Design the sliding piece of a turntable's end stop, which lets the table pass one full turn but not a second. It runs in a greased slot 78 mm wide and 16 mm deep, whose middle lies 304 mm from the table's axis; strips on both sides leave a 70 mm opening over it. A turning tab, 60 mm wide with 3 mm corners, reaches 306 mm from the axis and passes 36 to 51 mm above the slot's floor. It must push the piece against one of two crushable buffers, 35 mm across, whose faces stand 92 mm either side of the middle, centred 38 mm above the floor and 12 mm outboard of the slot's centreline. Contact may come only after 185° of table travel. The buffer then gives way by 65 mm at up to 55 kN, while the tab's contact moves from 7 to 29 mm inboard of the centreline. We build 200 a year.

Tab and buffer push on different ends of the piece, so it needs a foot to guide it and an upright nose to pass the force across. The nose is 68 mm long, which covers the tab's last contact and the whole buffer, and leaves 1 mm to each strip. It stands 56 mm above the floor, just over the buffer's 55.5.

Its thickness, 24 mm, settles two things. At 185° the slider stands at 303 sin 5° + 27 cos 5° + 15 = 68 mm, and it meets the buffer at 92 − 12 = 80 mm. And at the end of the crash the offset forces twist its root with 55 kN × 41 mm = 2.26 kN m, or 2.26 × 10⁶ / (0.26 × 68 × 24²) = about 220 MPa in shear. Quenched and tempered 42CrMo4 bears that.

The foot is 90 mm long to take the same twist on the slot's sides. With 0.5 mm of play in width and height it slides freely, and its edges reach 3.75 mm under each strip. It is milled from one bar, so no joint lies in the load path.

The part in CadQuery (millimetres):

```python
"""Stop slider. It gives way to the tab from either side as far as a buffer, so the table can make more than one turn, and no second one.
The tab pushes the inner end of its nose, and the outer end meets the buffer."""

import cadquery as cq

STOP_SLOT_W = 78
STOP_SLOT_DEEP = 16
STOP_PLAY = 0.5
SLIDER_L = 90
NOSE_SIZE = (24, 68)
NOSE_H = 56

slider = (
    cq.Workplane("XY")
    .rect(SLIDER_L, STOP_SLOT_W - STOP_PLAY)
    .extrude(STOP_SLOT_DEEP - STOP_PLAY)
    .edges("|Z")
    .fillet(3)
)

nose = (
    cq.Workplane("XY")
    .rect(*NOSE_SIZE)
    .extrude(NOSE_H)
    .edges("|Z")
    .fillet(2)
)

result = slider.union(nose)
```
